Crews refill a cleaning drone's water tank every few minutes, often with wet gloves. Design the closure for its filler neck.

Heights are from the neck's rim.

- Neck: 105 mm outside, mouth 88 mm, straight for 17 mm below the rim, then widening. It leans, and the tank's shoulder beside it rises to 16.2 mm below the rim.
- Its thread is a coarse ridge: 6 mm pitch, 112 mm over the crest, flanks sloped 15°, one and a half turns from 13 to 4 mm below the rim.
- The neck is moulded, and its diameters vary by 1.5%.
- A flat rubber ring, 113.8 mm across and 4 mm thick, lies on the rim. It should close to 3.4 mm.
- Opened and shut by hand, without tools.
- Sun, dust, water, 0 to 40 °C. 100 a year.

At 100 a year a threaded mould would hardly pay, so the cap is turned from HDPE, and its grips are milled. HDPE is tough, stands water and slides well on a plastic thread.

The neck may be off by 1.5% of 112 mm, or 0.84 mm a side, so the thread has 0.9 mm of play a side. The ridge still overlaps the cap's thread by 2.6 mm at its nominal size. The skirt ends 15.6 mm below the rim, before the neck widens and 0.6 mm clear of the tank's shoulder. Above the thread a relief of 114.2 mm gives the rubber ring its seat.

On a ring of solid rubber, the cap can't be shut to 3.4 mm by hand. The rim's flat, 88 to 101 mm across, presses on 1900 mm² of it. Even a soft grade (50 Shore A) needs about 0.35 MPa to close by 0.6 mm, or 670 N. With friction of 0.2 on the thread and 0.3 on the ring that takes 18 N m, and a wet glove gives perhaps 8. So the ring's designer is asked to cut it from closed-cell EPDM sponge, still 113.8 mm across and 4 mm thick: at 0.05 MPa it needs 95 N, and less than 3 N m. The cap's seat is drawn for that size. A tenth of a turn too far closes the ring to 2.8 mm, where the skirt meets the tank's shoulder; sponge stands that.

For wet gloves the cap is 135 mm across, with 14 flutes 2 mm deep. Two pockets in the top, 4 mm deep, leave a 14 mm bar between them to turn by. The roof is 6.5 mm thick, so 2.5 mm remains under the pockets.

The model, in CadQuery:

```python
"""Large cap."""

from math import radians, tan
import cadquery as cq

GASKET_T = 3.4  # the sponge ring, closed from 4
BIG_NECK = 112
BIG_CAP = (135, 25.5, 6.5, 6)
NECK_PITCH, NECK_TURNS, NECK_CREST, NECK_FLANK, NECK_SLACK, NECK_START, NECK_RELIEF = 6, 1.5, 1.5, 15, 0.8, -13, 9  # coarse threads, moulded with the necks
NECK_CORE, NECK_PLAY = 105, 0.9  # the caps' play a side takes up the tank's 1.5%
CAP_FLUTES, FLUTE_D, FLUTE_BITE, FLUTE_DEEP, CAP_GRIP = 14, 30, 2, 14, (92, 14, 4)  # grip: across, bar, depth


def cap_bore(neck, roof, rim):
    """From the rim to the relief behind the thread, as (radius, z)."""
    core, root = NECK_CORE / 2 + NECK_PLAY, neck / 2 + NECK_PLAY
    return [(core + 1, rim), (core, rim + 1), (core, GASKET_T - NECK_RELIEF), (root + 0.2, GASKET_T - NECK_RELIEF), (root + 0.2, roof)]


def cap_groove(neck):
    """The cap's groove, in half turns; it bears on the ridge's lower flank."""
    start, turns = NECK_START - NECK_PITCH, NECK_TURNS + 1
    inner, outer = NECK_CORE / 2 - 0.5, neck / 2 + NECK_PLAY
    half = [(r, NECK_CREST / 2 + (neck / 2 - r) * tan(radians(NECK_FLANK))) for r in (inner, outer)]
    section = [*[(r, -z - NECK_SLACK / 20) for r, z in half], *[(r, z + NECK_SLACK) for r, z in reversed(half)]]
    helix = cq.Wire.makeHelix(NECK_PITCH, NECK_PITCH / 2, neck / 2)
    piece = cq.Workplane("XZ").polyline(section).close().sweep(helix, isFrenet=True).val()
    return [piece.moved(cq.Location((0, 0, start + k * NECK_PITCH / 2), (0, 0, 180 * k))) for k in range(round(2 * turns))]


def cap_blank(neck, size):
    """From the neck's rim at z = 0; the gasket lies between rim and roof, in the thread's relief."""
    d, height, roof, rounding = size
    top, rim = GASKET_T + roof, GASKET_T + roof - height
    blank = (
        cq.Workplane("XZ")
        .polyline([(0, top), (d / 2, top), (d / 2, rim + 1), (d / 2 - 1, rim), *cap_bore(neck, GASKET_T, rim), (0, GASKET_T)])
        .close()
        .revolve(360, (0, 0), (0, 1))
        .faces(">Z")
        .edges()
        .fillet(rounding)
    )
    threaded = cq.Workplane(obj=blank.val().cut(*cap_groove(neck)))
    flutes = (
        cq.Workplane("XY", origin=(0, 0, top))
        .polarArray((d + FLUTE_D) / 2 - FLUTE_BITE, 0, 360, CAP_FLUTES)
        .circle(FLUTE_D / 2)
        .extrude(-FLUTE_DEEP)
    )
    return threaded.cut(flutes)


across, bar, depth = CAP_GRIP
grip = cq.Sketch().circle(across / 2).rect(2 * across, bar, mode="s").vertices().fillet(8.5)
pockets = cq.Workplane("XY", origin=(0, 0, GASKET_T + BIG_CAP[2])).placeSketch(grip).extrude(-depth)

result = cap_blank(BIG_NECK, BIG_CAP).cut(pockets)
```
